A hot lid, about 120 °C at its side wall, is lifted by a knob that should stay below 60 °C. This part carries the knob alongside the lid.

Along the wall, counted from its middle, the lid has three M5 threads at -12, 35 and 82 mm, and the knob belongs at -75. Plastic spacers, 12 mm across and 12 mm long, hold the part off the wall. Plastic washers, 12 mm across, 5.3 mm bore and 2 mm thick, go under the M5 screw heads, which are 8.5 mm across and 5 mm high. None of these screws may touch the part itself. The knob ends in an M6 stud 10 mm long and must not work loose in 90,000 openings. The hand loads the knob across the part with 17 N at most. The lid's wall is 200 mm long and 27.5 mm high. 300 a year.

Little heat should get in, and what does should leave again. Aluminium 6061 spreads the little that passes the plastic along the bar's length, where the air takes it. The bar is milled and powder coated.

It is 180 × 20 × 10 mm. Strength hardly matters: 17 N at 63 mm from the nearest screw gives about 2 MPa at the counterbore. The fittings set the section. A thickness of 10 mm takes the whole M6 stud, and a height of 20 mm leaves 3.75 mm beside each counterbore.

The counterbores are 12.5 mm wide and 7 mm deep, so washer and head end flush. The holes below are 6.6 mm. Washer and screw can shift by 0.4 mm together, and the gap round the screw is 0.8 mm, so metal never touches metal.

An M4 hole runs in from the end to the knob's thread for a set screw that locks the stud.

The model, in build123d:

```python
"""Arm."""

from build123d import *

ARM_L = 180
ARM_H = 20
ARM_T = 10
ARM_R = 2
ARM_SCREWS = (-12, 35, 82)
KNOB_Y = -75
ARM_HOLE = 6.6
ARM_SINK_D = 12.5
ARM_SINK = 7
UP = (Align.CENTER, Align.CENTER, Align.MIN)

with BuildPart() as arm:
    with BuildSketch():
        RectangleRounded(ARM_L, ARM_H, ARM_R)
    extrude(amount=ARM_T)
    with Locations([(x, 0, ARM_T) for x in ARM_SCREWS]):
        CounterBoreHole(ARM_HOLE / 2, ARM_SINK_D / 2, ARM_SINK)
    with Locations((KNOB_Y, 0, ARM_T / 2)):
        Hole(3)
        Cylinder(2, ARM_L, rotation=(0, -90, 0), align=UP, mode=Mode.SUBTRACT)

result = arm.part
```
